We hold plastic clips to the back of a soft exercise glove, and need something on the inside of the cloth for them to fasten to. There are 27 in a glove, so 540,000 a year.

Datum is the clip's flat sole, with the centre of its socket. The cloth below is 2 mm neoprene with a slot 11 mm long across the finger and 3.6 mm wide. The socket above is 9.1 mm across the finger, 3.7 mm along it and 5.3 mm deep. On each side a window opens 3.9 to 5.3 mm from the centre, with its sill 2.95 mm above the sole.

An air bellows pushes on the clip from both sides with 19 N, and along the finger the two pushes cancel. In a fist each leans 13° outward, so together they pull the clip away from the cloth with 2 × 19 × sin 13° = 8.5 N, at every closing; what remains is tugging and handling. The next clip can be as near as 15 mm. A soft lining, at least 18 mm wide, separates your piece from the skin. The clip goes on once, by hand, from outside.

Since the pushes cancel along the finger, this piece mainly clamps cloth and resists a pull. The bellows' 8.5 N is 4.3 N on each prong; with the barb's grip 0.8 mm off the prong's middle, that makes about 6 N/mm² in its 1.1 × 3.5 mm, and moist PA6 yields at some 40. PA6, injection moulded, is tough enough and can flex once for the snap.

The plate is 10 × 14 × 1 mm with rounded edges toward the skin. It sits 1.6 mm below the sole, so the 2 mm cloth is squeezed by 0.4 mm round the slot. The post is 3.6 × 9 mm and split in three: a middle block that locates the clip, and a 1.1 mm prong at each end. The prongs' barbs stand 0.45 mm proud and catch 3 mm above the sole.

Steel coming up through a small window in the plate forms the underside of each barb, so no slide is needed. The middle of the post is cored from below by 1.6 × 2.8 mm. That leaves side walls of about 1 mm, the same as the plate, so there is little plastic to sink at the post's root.

The model, in CadQuery:

```python
"""Button. Between two groups of folds, whose thrusts cancel along the finger: its post is cored to the plate's wall."""

import cadquery as cq

DRAFT = 1
POST = (3.6, 9)
POST_DEPTH = 5
POST_HOLLOW = (1.6, 2.8, 5)
PRONG, PRONG_SLIT, PRONG_BARB, CATCH_AT = 1.1, 1, 0.45, 3
BUTTON = (-5, 5)
BUTTON_WIDTH = 14
BUTTON_THICK = 1
POST_FILLET = 0.8
BUTTON_SQUEEZE = 0.4
NEOPRENE = 2


def barb_windows(thick):
    """Through a button's plate, under each barb."""
    floor = BUTTON_SQUEEZE - NEOPRENE - thick
    return (
        cq.Workplane("XY", origin=(0, 0, floor))
        .pushPoints([(0, side * (POST[1] + PRONG_SLIT) / 2) for side in (1, -1)])
        .box(POST[0], PRONG_SLIT, CATCH_AT - floor, centered=(True, True, False))
    )


def cloth_button(plate, corner, thick):
    """Its plate squeezes the cloth against the foot, whose sole is z = 0. The post's middle bears the moment, its two prongs the pull."""
    face, half = BUTTON_SQUEEZE - NEOPRENE, POST[1] / 2
    slit_at = half - PRONG - PRONG_SLIT / 2
    slits = (
        cq.Workplane("YZ")
        .pushPoints([(-slit_at, 0), (slit_at, 0)])
        .rect(PRONG_SLIT, 3 * POST_DEPTH)
        .extrude(2 * POST[0], both=True)
    )
    draft = (
        cq.Workplane("XY", origin=(0, 0, face))
        .rect(POST[0], BUTTON_WIDTH)
        .extrude(POST_DEPTH - face, taper=DRAFT / 2)
    )
    post = (
        cq.Workplane("YZ")
        .polyline([(0, face), (half, face), (half, CATCH_AT), (half + PRONG_BARB, CATCH_AT), (half + PRONG_BARB, CATCH_AT + 0.4), (half - 0.4, POST_DEPTH), (0, POST_DEPTH)])
        .close()
        .extrude(POST[0], both=True)
        .mirror("XZ", union=True)
        .cut(slits)
        .intersect(draft)
    )
    outline = cq.Sketch().rect(plate[1] - plate[0], BUTTON_WIDTH).vertices().fillet(corner)
    roots = cq.selectors.BoxSelector(
        (-POST[0], -BUTTON_WIDTH, face - 0.01), (POST[0], BUTTON_WIDTH, face + 0.01)
    )
    return (
        cq.Workplane("back", origin=(sum(plate) / 2, 0, face))
        .placeSketch(outline)
        .extrude(thick, taper=DRAFT)
        .union(post)
        .faces("<Z")
        .edges()
        .fillet(0.6 * thick)
        .edges("|Y")
        .edges(roots)
        .fillet(POST_FILLET)
        .cut(barb_windows(thick))
    )


def post_hollow():
    outline = cq.Sketch().rect(*POST_HOLLOW[:2]).vertices().fillet(0.5)
    return (
        cq.Workplane("XY", origin=(0, 0, BUTTON_SQUEEZE - NEOPRENE - BUTTON_THICK))
        .placeSketch(outline)
        .extrude(POST_HOLLOW[2], taper=DRAFT)
    )


result = cloth_button(BUTTON, 3, BUTTON_THICK).cut(post_hollow())
```
